A camera turret hangs from this cover, which also keeps dust out of its pan drive. Measure down from the inside of its top, and angles from above. Four M3 pillars hold the top at radius 36 mm, at 45° and every 90° onward. Four M3 dampers above it stand at radius 56.5 mm, at 0° and every 90° onward, and two M3 safety posts at (55, 17) and (−55, −17) mm.

A rotating shell, Ø150 mm, has its upper edge 17.4 mm down. On it sits a felt ring of Ø151.4 mm that should run just clear. A panel socket with an M9 thread goes through the side at 60°, 9.4 mm down. The turret's 1.75 kg may triple in a hard landing, to about 51 N. 60 a year, outdoors.

A shallow round cap without a seam, 60 times a year, is a job for metal spinning: one mandrel makes it, and 5052 aluminium forms without cracking. Plastic would be lighter, but this top carries the turret.

The sheet is 1.2 mm thick. Spread round the pillar circle, the landing load bends the top with 51 × 20.5 / 226 = 4.6 N mm per mm, or about 19 MPa. Stress is higher close to the screws, but the margin is large.

The outside is 154 mm, so the bore of 151.6 mm clears the felt by 0.1 mm all round, but only on paper: the 3.4 mm holes let the cover sit 0.2 mm off centre on its M3 screws, and a spun bore strays by some tenths as well. So the cover is centred round the shell before its screws are tightened, the shell is turned once round, and the felt is trimmed until it no longer rubs. The skirt is 19.4 mm deep inside and overlaps the rotating edge by 2 mm, which makes dust turn a corner. The top edge has a 5 mm radius, which the sheet follows easily over the mandrel.

All ten screw holes are 3.4 mm and are drilled in a jig with the 9.2 mm socket hole. Paint protects the outside.

The part in build123d (millimetres):

```python
"""Pan cover."""

import math
from build123d import *

CLEAR = {2: 2.4, 2.5: 2.9, 3: 3.4, 4: 4.5}  # clearance holes for metric screws
COVER_D, COVER_Z, COVER_T, COVER_CORNER = 154, 115, 1.2, 5
INLET_Z, INLET_ANGLE, INLET_HOLE = 125, 60, 9.2  # for a round panel socket, M9 x 0.5
DAMPER_R = 56.5
CATCH_AT = [(55, 17), (-55, -17)]
PAN_BEARING, PAN_BEARING_Z, PAN_SPACER = (30, 42, 7), 87, 7  # 6806
PAN_TOP = PAN_BEARING_Z + 2 * PAN_BEARING[2] + PAN_SPACER
HOUSING_TOP = PAN_TOP - 0.1  # the bearings stand 0.1 mm proud of their housing
PILLAR_R = 36
PILLAR_H = 12
BRACKET_T = 2.5
BRACKET_Z = HOUSING_TOP + PILLAR_H
COVER_TOP = BRACKET_Z + BRACKET_T + PILLAR_H + COVER_T
UP = (Align.CENTER, Align.CENTER, Align.MIN)
CUT = Mode.SUBTRACT


def polar(r, angle):
    return r * math.cos(math.radians(angle)), r * math.sin(math.radians(angle))


def circle_of(r, count, start=0):
    return [polar(r, start + 360 * k / count) for k in range(count)]


def discs(holes):
    """Sketch of holes, each (place, diameter)."""
    with BuildSketch() as sketch:
        for place, d in holes:
            with Locations(place):
                Circle(d / 2)
    return sketch.sketch


DAMPER_AT = circle_of(DAMPER_R, 4)
PILLAR_AT = circle_of(PILLAR_R, 4, 45)
COVER_HOLES = [(x, -y) for x, y in DAMPER_AT + PILLAR_AT + CATCH_AT]  # the cover is drawn upside down

depth, r = COVER_TOP - COVER_T - COVER_Z, COVER_D / 2
with BuildPart() as part:
    with Locations((0, 0, -COVER_T)):
        Cylinder(r, depth + COVER_T, align=UP)
    fillet(part.edges().sort_by(Axis.Z)[0], COVER_CORNER)
    offset(amount=-COVER_T, openings=part.faces().sort_by(Axis.Z)[-1])
    extrude(discs([(p, CLEAR[3]) for p in COVER_HOLES]), amount=-COVER_T, mode=CUT)
    with BuildSketch(Plane.YZ.rotated((0, 0, -INLET_ANGLE))):
        with Locations((0, COVER_TOP - COVER_T - INLET_Z)):
            Circle(INLET_HOLE / 2)
    extrude(amount=COVER_D, mode=CUT)

result = part.part
```
